A drone's aileron-type servo sits in a foam wing behind a removable cover. Foam can't hold screws, so something fixed in the wing must take them.

Datum: centre of the cover's inner face; x outboard, y aft, z up into the wing. The cover is 60 x 56 mm, with four 2.2 x 9.5 tapping screws at 44 x 39 centres, heads on a 1.5 mm plate. The foam has a recess of 60.6 x 56.6 up to a ledge at z = 1.2 and, above it, a pocket of 52 x 46 that ends at z = 13.9.

The servo must pass through with the cover: its body spans x -20 to 13 and y ±15, and its ears reach y ±20.5 at x = 6. The cover's two posts, which carry the ears, span x -3.8 to 5.3 and reach y ±20.7. The arm with its screw reaches x = 21.6, at y 3.5 to 11.5. Its arm can push 31 N fore and aft at z = 24.6. The servo will come out now and then for service. Quantity: 1,000 a year, two per aircraft.

The frame spreads the screws' pull over a glued face and leaves the way free for the servo. The arm's 31 N at 24.6 mm makes 0.76 N·m. Across 39 mm, shared by two screws a side, that is about 10 N a screw.

It is a 1.2 mm plate, 60 x 56, glued to the ledge round the pocket. Its opening is a cross made of 50 x 33 and 38 x 44 mm: the ears and posts pass through the 38 x 44 part, and the body and arm through the 50 x 33 part. The four corners that remain carry the bosses.

Each boss is 5 mm wide and 9 high, inside the pocket's corners. The screws reach 8 mm in and cut their own threads in 1.7 mm pilot holes. Powder-printed PA12 is tough enough for that, and needs no mould for tall bosses on a thin plate.

The part in FreeCAD (millimetres):

```python
"""Servo frame. Stays glued in the wing and takes the cover's screws."""

import FreeCAD as App
import Part
from FreeCAD import Vector

BOSS_D = 5
BOSS_H = 9
PILOT_D = 1.7
SERVO_COVER = (60, 56, 1.5)
SERVO_POCKET, SERVO_FRAME_T, SERVO_COVER_SCREWS = (52, 46), 1.2, (44, 39)


def rounded_plate(length, width, radius):
    plate = Part.makeBox(length, width, SERVO_FRAME_T, Vector(-length / 2, -width / 2, 0))
    upright = [e for e in plate.Edges if e.BoundBox.ZLength > SERVO_FRAME_T / 2]
    return plate.makeFillet(radius, upright)


frame = rounded_plate(*SERVO_COVER[:2], 3)
frame = frame.cut(rounded_plate(SERVO_COVER_SCREWS[0] - BOSS_D - 1, SERVO_POCKET[1] - 2, 2))
frame = frame.cut(rounded_plate(SERVO_POCKET[0] - 2, SERVO_COVER_SCREWS[1] - BOSS_D - 1, 2))

screws = [
    Vector(x * SERVO_COVER_SCREWS[0] / 2, y * SERVO_COVER_SCREWS[1] / 2, 0)
    for x in (-1, 1)
    for y in (-1, 1)
]
frame = frame.multiFuse([Part.makeCylinder(BOSS_D / 2, BOSS_H, p) for p in screws]).removeSplitter()
for p in screws:
    frame = frame.cut(Part.makeCylinder(PILOT_D / 2, BOSS_H + 2, p - Vector(0, 0, 1)))

result = frame
Part.show(result)
```
